On each side of a track's toothed drive plate, a drum must carry the rubber belt. The belt is 12 mm thick with its cords at mid-thickness, and 11 pitches of 60 mm make one turn. Measured from the plate's face, its drive lugs reach 12 mm sideways and 20 mm inward from the belt. The drum centres on a 54.95 mm hub, fills 24 mm of the clamped stack there, and is held by four M10 screws on an 88 mm circle. A 108 mm hub flange or the screw heads bear on its far face. It carries 1.6 kN from the belt, in mud and grit; 80 are needed a year.

The cords fix the diameter: 11 x 60 / pi = 210 mm, less one belt thickness, gives a 198 mm rim. I turn the drum from a 6061-T6 billet, since it is wholly round apart from its four screw holes.

The rim starts 16 mm from the toothed plate, 4 mm clear of the lugs, and is 28 mm wide. Lug tips run at 158 mm diameter, so beside the plate the body stays within a cone growing from 116 to 140 mm. That leaves at least 9 mm under the tips.

The web is 24 mm thick at the hub to fill the stack. Its far side is dished, leaving a flat seat for the flange or screw heads and a rim wall that thins from 10 mm at the web to 6 mm at its edge. The same drum, turned round, serves both sides of the plate.

The model, in FreeCAD:

```python
"""Sprocket drum. Carries the track beside its lugs."""

import math
import FreeCAD as App
import Part
from FreeCAD import Vector

CLEAR = {3: 3.4, 4: 4.5, 5: 5.5, 6: 6.6, 8: 9, 10: 11, 12: 13.5}
LUG_W = 44
SPROCKET_D = 198
HUB_D = 55
HUB_PCD = 88
TEETH_T, DRUM_FLOOR = 20, 24


def polar(d, count, start=45):
    return [(d / 2 * math.cos(math.radians(a)), d / 2 * math.sin(math.radians(a))) for a in (start + 360 * k / count for k in range(count))]


def half_section(*points):
    """Half section through (diameter, z) or (diameter, z, -chamfer)."""
    corners = []
    for before, here, after in zip(points[-1:] + points[:-1], points, points[1:] + points[:1]):
        p = Vector(here[0] / 2, 0, here[1])
        if len(here) > 2:
            for other in (before, after):
                along = (Vector(other[0] / 2, 0, other[1]) - p).normalize()
                corners.append(p + along * -here[2])
        else:
            corners.append(p)
    return Part.Face(Part.makePolygon(corners + corners[:1]))


back = LUG_W / 2 + 4 - TEETH_T / 2
drum = half_section(
    (HUB_D, 0, -0.5), (116, 0), (140, back), (SPROCKET_D, back, -2), (SPROCKET_D, back + 28, -2), (SPROCKET_D - 12, back + 28, -1), (SPROCKET_D - 20, DRUM_FLOOR), (HUB_D, DRUM_FLOOR, -1)
).revolve(Vector(0, 0, 0), Vector(0, 0, 1), 360)
holes = [Part.makeCylinder(CLEAR[10] / 2, DRUM_FLOOR + 2, Vector(x, y, -1)) for x, y in polar(HUB_PCD, 4)]
drum = drum.cut(holes)

result = drum
Part.show(result)
```
